- Carries the pivot of a draw latch's lever on the front of a wooden case.
- Datum: lever pivot, 10 mm below the lid's seam and 4.4 mm out from the case's face.
- Lever: 14 mm wide over its cheeks, on a 2 mm pin. Shut, its cheeks must come to rest on this piece 7 to 13 mm below the pivot. Open, at 100°, the end of its back must do so 3.5 mm above the pivot.
- A wire loop pulls the lever toward the seam with 80 N, at most 112 N.
- The loop's legs pass outside with 19.3 mm between them, and the pin's two heads, 1.2 mm high each, must also fit in there.
- Wall: 9 mm MDF under a 0.5 mm covering.
- Room: up to the seam, and 29 mm below the pivot, where a carrying handle hangs.
- 200,000 a year; dry rooms.

Width settles the thickness. The lever with 0.5 mm of side play takes 14.5 mm, and pin heads another 2.4, out of 19.3. Ears of 0.8 mm steel bring the total to 18.5 mm and leave 0.4 mm a side for the loop.

So this is a 0.8 mm DC01 pressing, nickel-plated, with both ears bent up from a flat plate in a progressive die. At 112 N each ear takes 56 N, which is 35 MPa on the pin's bearing area. The ears widen to 12 mm at the root.

The pull acts 4 mm above the plate and tries to lift its lower end. I therefore run the plate 22 mm down from the pivot and put one rivet level with the pivot and one 16 mm lower. The lower rivet needs to hold only about 448 / 22 = 20 N. The same tail is the rest for the lever's cheeks. Above the pivot the plate runs on for 6 mm, and there it stops the open lever.

CAD program (OpenSCAD, mm):

```openscad
// Latch plate. The origin is on the case's face, 4.4 behind the lever pivot; y points up to the seam, z out from the case.

$fn = 96;

EAR_R = 3.2;
STEEL = 1.2;
BEND_R = 0.6;
PIVOT_D = 2;
PLAY = 0.2;
SIDE_PLAY = 0.5;
EAR_W = 12;
RIVET_HOLE = 3.1;
LATCH_T = 0.8;
LATCH_W = 14;
LATCH_STAND = 4.4;
LATCH_RIVETS = 16;
eps = 0.01;

function pair(pitch, middle = 0) = [middle - pitch / 2, middle + pitch / 2];

width = LATCH_W;
stand = LATCH_STAND;
rivets = LATCH_RIVETS;
thickness = LATCH_T;
middle = -LATCH_RIVETS / 2;

half = (width + SIDE_PLAY) / 2;

// Rectangle standing on y = 0, with its two lower corners rounded
module round_bottom(w, h, r) {
    hull() {
        for (x = [-w / 2 + r, w / 2 - r])
            translate([x, r]) circle(r);
        translate([-w / 2, r]) square([w, h - r]);
    }
}

// Steel strip bent up at both sides
module strip() {
    rotate([90, 0, 0])
        linear_extrude(EAR_W, center = true)
            difference() {
                round_bottom(2 * (half + thickness), 2 * stand, BEND_R + thickness);
                translate([0, thickness])
                    round_bottom(2 * half, 2 * stand, BEND_R);
            }
}

// Side outline of the ears
module ears() {
    rotate([90, 0, 90])
        linear_extrude(2 * width, center = true) {
            polygon([
                [-EAR_W / 2, 0],
                [EAR_W / 2, 0],
                [EAR_W / 2, 2 * STEEL],
                [EAR_R, stand],
                [-EAR_R, stand],
                [-EAR_W / 2, 2 * STEEL]
            ]);
            translate([0, stand]) circle(EAR_R);
        }
}

module base() {
    corner_r = 2;
    translate([0, middle, 0])
        linear_extrude(thickness)
            offset(r = corner_r)
                square([2 * (half - BEND_R - corner_r), rivets + 12 - 2 * corner_r], center = true);
}

module rivet_holes() {
    for (y = pair(rivets, middle))
        translate([0, y, -eps])
            cylinder(h = thickness + 2 * eps, d = RIVET_HOLE);
}

module pivot_hole() {
    translate([0, 0, stand])
        rotate([0, 90, 0])
            cylinder(h = 2 * width, d = PIVOT_D + PLAY, center = true);
}

difference() {
    union() {
        intersection() {
            strip();
            ears();
        }
        base();
    }
    rivet_holes();
    pivot_hole();
}
```
